- Job: carries a wafer-turning column on a tool's deck. 60 a year.
- Datum: deck surface, x = 0 on the centreline, y = 0 under the column's front face, y to the rear.
- Deck: flat, with M8 threads at (±104, −12) and (±104, 228). The unit must shift 12 mm sideways each way, and the screw heads may not stand proud.
- Column: stands on three round feet, 18 mm outside and 12 inside, at (±71, 15) and (0, 223), 16 mm above the deck. An M6 screw comes down through each foot and reaches 11.5 mm below it.
- Load: 5.8 kg, and 85 N m about the front-to-back axis for an instant when a runaway hits the end stop.
- Clean-room air. The whole unit is short of mass, so weight counts.
- Room: 300 by 300 mm.

The feet fix the top at 16 mm, so I save weight inside that height. I mill the base from 6061 plate, 270 by 278 mm, and anodise it.

A 160 by 160 mm window goes right through under the column. Pockets from below leave a 3 mm skin and ribs of about 4 mm. The sides are notched to x = ±104 between the front and rear screws. Full thickness stays at the three M6 threads, which gives the screws their 11.5 mm of grip.

Underneath, the middle is relieved by 4 mm from y = 28 to 208. The base then rests on a front and a rear band, close to the deck screws, and can't rock on its middle.

The M8 slots are 9 mm wide with 29 mm of travel, or 14.5 each way. Their seats are 20 wide and 9 deep, which sinks an 8 mm high head and leaves 7 mm under it. The stop's 85 N m over 142 mm is 600 N at a front foot, which an M6 thread bears.

The model, in CadQuery:

```python
"""Base."""

import math
import cadquery as cq

CLEAR = {2: 2.4, 3: 3.4, 4: 4.5, 6: 6.6, 8: 9}
EDGE = 1  # chamfer on the edges in view
R12 = 6.5
BASE_X, BASE_Y, BASE_T = 135, (-34, 244), 16
WAIST_X, WAIST_Y = 104, (6, 75)
DECK_X, DECK_Y, DECK_TRAVEL, DECK_SEAT = 104, (-12, 228), 29, (20, 9)  # slots for M8
RELIEF_Y, RELIEF, BASE_SKIN, BASE_RIB, BASE_WINDOW = (28, 208), 4, 3, 4, (80, 38, 198)
LEVEL_X = 71
LEVEL_Y = (15, 223)
LEVELLERS = [(-LEVEL_X, LEVEL_Y[0]), (LEVEL_X, LEVEL_Y[0]), (0, LEVEL_Y[1])]
SIDES = (-1, 1)


def outline(corners):
    """A closed wire through corners (x, y, radius)."""
    points = [cq.Vector(x, y, 0) for x, y, _ in corners]
    wire = cq.Workplane("XY")
    for k, (p, (_, _, r)) in enumerate(zip(points, corners)):
        a, b = (points[k - 1] - p).normalized(), (points[(k + 1) % len(points)] - p).normalized()
        half = a.getAngle(b) / 2
        start, end = p + a * (r / math.tan(half)), p + b * (r / math.tan(half))
        middle = p + (a + b).normalized() * (r * (1 / math.sin(half) - 1))
        wire = wire.lineTo(start.x, start.y) if k else wire.moveTo(start.x, start.y)
        wire = wire.threePointArc((middle.x, middle.y), (end.x, end.y))
    return wire.close()


def mirrored(half):
    """The corners of a whole outline from those of its right half."""
    return [*half, *[(-x, *rest) for x, *rest in reversed(half)]]


def panel(x0, x1, y0, y1, r):
    return outline([(x0, y0, r), (x1, y0, r), (x1, y1, r), (x0, y1, r)])


(front, back), top, (window, first, last), rib, roof = BASE_Y, BASE_T, BASE_WINDOW, BASE_RIB, BASE_T - BASE_SKIN

base = (
    outline(mirrored([(BASE_X, front, 16), (BASE_X, WAIST_Y[0], 3), (WAIST_X, WAIST_Y[0], R12), (WAIST_X, WAIST_Y[1], R12),
                      (BASE_X, WAIST_Y[1], 3), (BASE_X, back, 16)]))
    .extrude(top)
    .faces(">Z").edges().chamfer(EDGE)
)

for z, width in ((0, CLEAR[8]), (top - DECK_SEAT[1], DECK_SEAT[0])):
    base = base.cut(
        cq.Workplane("XY", origin=(0, 0, z))
        .pushPoints([(s * DECK_X, y) for s in SIDES for y in DECK_Y])
        .slot2D(DECK_TRAVEL + width, width)
        .extrude(top)
    )

base = base.cut(
    cq.Workplane("XY", origin=(0, RELIEF_Y[0], 0))
    .box(2 * (BASE_X + 1), RELIEF_Y[1] - RELIEF_Y[0], RELIEF, centered=(True, False, False))
)
base = base.cut(panel(-window, window, first, last, 10).extrude(top))  # window under the column

# pockets from below
base = base.cut(
    outline(mirrored([(76, front + rib, R12), (76, 2, R12), (58, 2, 4), (58, first - rib, R12)])).extrude(roof)
)
for s in SIDES:
    base = base.cut(
        outline([(s * x, y, R12) for x, y in ((window + rib, 30), (WAIST_X - rib, 30), (WAIST_X - rib, WAIST_Y[1] + rib),
                 (BASE_X - rib, WAIST_Y[1] + rib), (BASE_X - rib, 213), (window + rib, 213))])
        .extrude(roof)
    )
    base = base.cut(panel(s * 14, s * 75, last + rib, back - rib, R12).extrude(roof))

base = base.cut(cq.Workplane("XY").pushPoints(LEVELLERS).circle(6 / 2).extrude(top))

result = base
```
